A vertical slide carries a head that tilts ±5° on a roller ring. This part joins the slide's table to the ring. Two mirrored heads must share it; 120 a year.

From the table's centre (x right, y up, z forward):
- Table: M4 threads on a 50 mm square; 3 mm dowels at (10, 10) and (−10, −10), standing 4 mm out.
- Ring 10 × 21 × 5 mm on the centre, from z = 9.5 to 14.5. Its inner ring is held here, clamped by a cap with one M4 screw.
- Press-fit post, 5 mm shank, at (±25.5, −8.8).
- M3 lock screw at (±10.4, 16.5).
- Tilting plate: rear face at z = 7.4. On that face lies the lock's blade, 0.3 mm thick, back to z = 7.1; the lock screw pinches it against this part. Screw heads at (±15, −1.9) and (±16.5, −7.8) reach back to z = 5.5.
- A motor flange 28 mm wide stands to z = 1 and comes down to y = 24.5.
- Load: 8 N, up to 45 mm forward.

The ring's position depends on this piece alone, so the journal is milled in one with the plate, from aluminium 6061-T6. The fits stay free of anodising.

The plate is 60 mm square and 7 mm thick, 0.4 mm behind the tilting plate. A 13.5 mm shoulder carries only the inner ring. The 9.99 mm journal is 4.9 mm long and ends 0.1 mm short of the ring, so the cap clamps the ring and not the journal. The load bends it with about 8 N × 36 mm = 0.3 N m; over 95 mm³ that is 3 MPa.

Post holes, lock threads and 2 mm deep pockets for the swinging screw heads are all made twice, left and right. That lets one piece serve both heads.

The M4 heads are sunk 4.5 mm, below the face. At the top edge of the back, a relief 33 mm wide and 1.5 mm deep passes the motor flange with 0.5 mm to spare.

The model, in OpenSCAD:

```openscad
// Tilt base.

$fn = 96;
eps = 0.01;

// M4 screws
M4 = 4;
PITCH = 0.7;
CLEAR = 4.5;
SINK_D = 7.5;
THREAD = 8.5;

LEAD_IN = 0.3;
DOWEL_FREE = 3.02;
NIP = 0.1;  // by which a bearing ring stands proud of its seat, so that its cap clamps it
CORNER = 2.2;  // inside corners of pockets
SLIDE = 60;
EDGE_CHAMFER = 1;
MOUNT_PITCH = 50;
DOWEL_AT = 10;
// width, lower edge and depth of the relief for the motor flange
NOTCH_W = 33;
NOTCH_X = 23.5;
FLANGE_RELIEF = 1.5;
SLANT = 19;
TILT_BASE_T = 7;
TILT_BASE_SINK = 4.5;
SLANT_SPLIT = 14.5;
PITCH_ARM = 27;
PITCH_LOCK = [4.5, 19];
PITCH_LOCK_D = 3;
RING_BORE = 10;
RING_W = 5;
RING_LAND = 13.5;
POST_SHANK_D = 5;
BLADE_SCREWS = [19, 25];
// room for the heads of the blade's screws
BLADE_HEADING = -57;
BLADE_ROOM_W = 8;
BLADE_ROOM_H = 2;
BOTH = [-1, 1];

// Holes open at z = 0 and run up; this turns them to run down from z.
module down_from(z) {
    translate([0, 0, z]) mirror([0, 0, 1]) children();
}

module drilled(d, depth) {
    translate([0, 0, -eps]) cylinder(d = d, h = depth + eps);
}

// A reamed or fine-bored hole with its lead-in.
module reamed(d, depth) {
    drilled(d, depth);
    translate([0, 0, -eps])
        cylinder(r1 = d / 2 + LEAD_IN + eps, r2 = d / 2, h = LEAD_IN + eps);
}

// A blind thread with the core hole under it.
module tapped(d, depth) {
    drilled(d, depth);
    drilled(d - PITCH, depth + 2 * PITCH);
}

module counterbored(sink, depth) {
    drilled(CLEAR, depth);
    drilled(SINK_D, sink);
}

// Shoulder and g6 journal for a crossed-roller ring; the journal ends short, so that the cap clamps the ring.
module pivot(root, shoulder) {
    d = RING_BORE - 0.01;
    end = shoulder + RING_W - NIP;
    rotate_extrude()
        polygon([
            [0, root - eps],
            [RING_LAND / 2, root - eps],
            [RING_LAND / 2, shoulder],
            [d / 2, shoulder],
            [d / 2, end - LEAD_IN],
            [d / 2 - LEAD_IN, end],
            [0, end]
        ]);
}

module plate() {
    linear_extrude(TILT_BASE_T)
        hull() {
            square([SLIDE, SLIDE - 2 * EDGE_CHAMFER], center = true);
            square([SLIDE - 2 * EDGE_CHAMFER, SLIDE], center = true);
        }
}

module flange_relief() {
    translate([-NOTCH_W / 2, NOTCH_X, -eps])
        linear_extrude(FLANGE_RELIEF + eps)
            offset(r = CORNER) offset(delta = -CORNER)
                square([NOTCH_W, SLIDE - NOTCH_X]);
}

// Room in which the heads of a blade's screws swing: a slot.
module blade_room() {
    translate([0, 0, TILT_BASE_T - BLADE_ROOM_H])
        linear_extrude(BLADE_ROOM_H + eps)
            translate(PITCH_LOCK) rotate(BLADE_HEADING)
                hull()
                    for (run = BLADE_SCREWS)
                        translate([run, 0]) circle(d = BLADE_ROOM_W);
}

difference() {
    union() {
        plate();
        pivot(TILT_BASE_T, SLANT_SPLIT - RING_W);
    }

    flange_relief();  // passes the motor flange
    down_from(SLANT_SPLIT) tapped(M4, THREAD);

    for (a = BOTH, b = BOTH)
        translate([a * MOUNT_PITCH / 2, b * MOUNT_PITCH / 2])
            down_from(TILT_BASE_T) counterbored(TILT_BASE_SINK, TILT_BASE_T + eps);

    for (s = BOTH)
        translate([s * DOWEL_AT, s * DOWEL_AT])
            reamed(DOWEL_FREE, TILT_BASE_T + eps);

    // one post and one lock for each hand
    for (hand = [0, 1])
        mirror([hand, 0, 0]) rotate(-SLANT) {
            translate([PITCH_ARM, 0])
                down_from(TILT_BASE_T) reamed(POST_SHANK_D, TILT_BASE_T + eps);
            translate(PITCH_LOCK) drilled(PITCH_LOCK_D, TILT_BASE_T + eps);
            blade_room();
        }
}
```
